- Moving blade of a visible isolating gap, 12 kV. It bridges two fixed contacts when raised.
- Datum: the top face of the crosshead that drives it, switch open. The crosshead is 14 mm thick with an M10 × 1.5 hole.
- The crosshead rises 210 mm, at most 220.
- Lower contact: bore 20.5 mm, top at 302 mm, band centre at 241.5 mm.
- Upper contact: bore 21 mm, mouth at 433 mm, band centre at 446.5 mm, blind end at 524 mm. Both bands are 17.5 mm wide and suit a 20 mm rod.
- Open gap: at least 130 mm.
- Vacuum contacts in series part with the crosshead raised 195.5 mm. The rod must then still have at least 45 mm to fall before it leaves the upper band.
- 630 A; 20 kA for 4 s; 2.4 kN/m sideways at 50 kA peak.
- Yearly need: 6,000.

Length is caught between two demands. A longer rod stays in the upper band later on opening; a shorter one leaves more air, but only until its tip is level with the lower contact's top, at 302 mm. At 302 mm above the crosshead the open gap is 131 mm. When the vacuum contacts part, the tip is at 497.5 mm. Less its 3 mm chamfer, that leaves 48 mm to fall. Fully raised, it stops 2 mm short of the socket's end.

A 20 mm copper rod has 314 mm², so it carries 630 A at 2.0 A/mm². At 50 kA peak, the 205 mm between bands sees 2.4 × 205² / 8 = 12,600 N·mm, or 16 N/mm² in bending.

The rod is turned from drawn bar. Its lower end has an M10 thread with a relief, so the shoulder seats on the crosshead. Spanner flats, 17 mm across, end 10 mm above that seat and never reach the lower band. The chamfered tip leads into the upper contact. Silver plating keeps the sliding surface conductive.

The part in build123d (millimetres):

```python
"""Isolator rod. z = 0 is the lower end of its thread; the brief's datum, the crosshead's top face, is at z = 13."""

from build123d import *

UP = (Align.CENTER, Align.CENTER, Align.MIN)
CUT = Mode.SUBTRACT
EDGE = 0.5
ISOLATOR_ROD = [(10, 10), (7.7, 3), (20, 302)]


def outline(*corners, mode=Mode.ADD):
    """Draws a polygon in the open sketch; a corner's third number is its radius."""
    with BuildSketch() as shape:
        turning = sum(a[0] * b[1] - a[1] * b[0] for a, b in zip(corners, corners[1:] + corners[:1]))
        Polygon(*[c[:2] for c in corners][:: 1 if turning > 0 else -1], align=None)
        for x, y, radius in (c for c in corners if len(c) == 3):
            fillet(shape.vertices().sort_by_distance((x, y, 0))[0], radius)
    add(shape.sketch, mode=mode)


def drill(d, at, way, depth):
    with Locations(Plane(at, z_dir=way)):
        Cylinder(d / 2, depth, align=UP, mode=CUT)


def profile(steps, edges=(EDGE, EDGE)):
    """The outside of a stepped shaft as (radius, z), with a chamfer at each end."""
    points, z = [], 0
    for d, length in steps:
        points += [(d / 2, z), (d / 2, z + length)]
        z += length
    (first, _), (last, _), (a, b) = points[0], points[-1], edges
    return [(first - a, 0), (first, a), *points[1:-1], (last, z - b), (last - b, z)]


def revolved(points, bore=0, mode=Mode.ADD):
    with BuildSketch(Plane.XZ.rotated((0, 0, 180))) as half:
        outline((bore / 2, points[0][1]), *points, (bore / 2, points[-1][1]))
    revolve(half.sketch, Axis.Z, mode=mode)


ROD_EDGES = (1, 3)
ROD_FLATS = [(17, 2, 0, 23)]
steps = ISOLATOR_ROD
bore = 0
flats = ROD_FLATS
drilled = ()
edges = ROD_EDGES

with BuildPart() as piece:
    revolved(profile(steps, edges), bore)
    for across, count, z0, z1 in flats:
        with Locations((0, 0, z0)), PolarLocations(across / 2 + 20, count):
            Box(40, 60, z1 - z0, align=UP, mode=CUT)
    for hole in drilled:
        drill(*hole)

result = piece.part
```
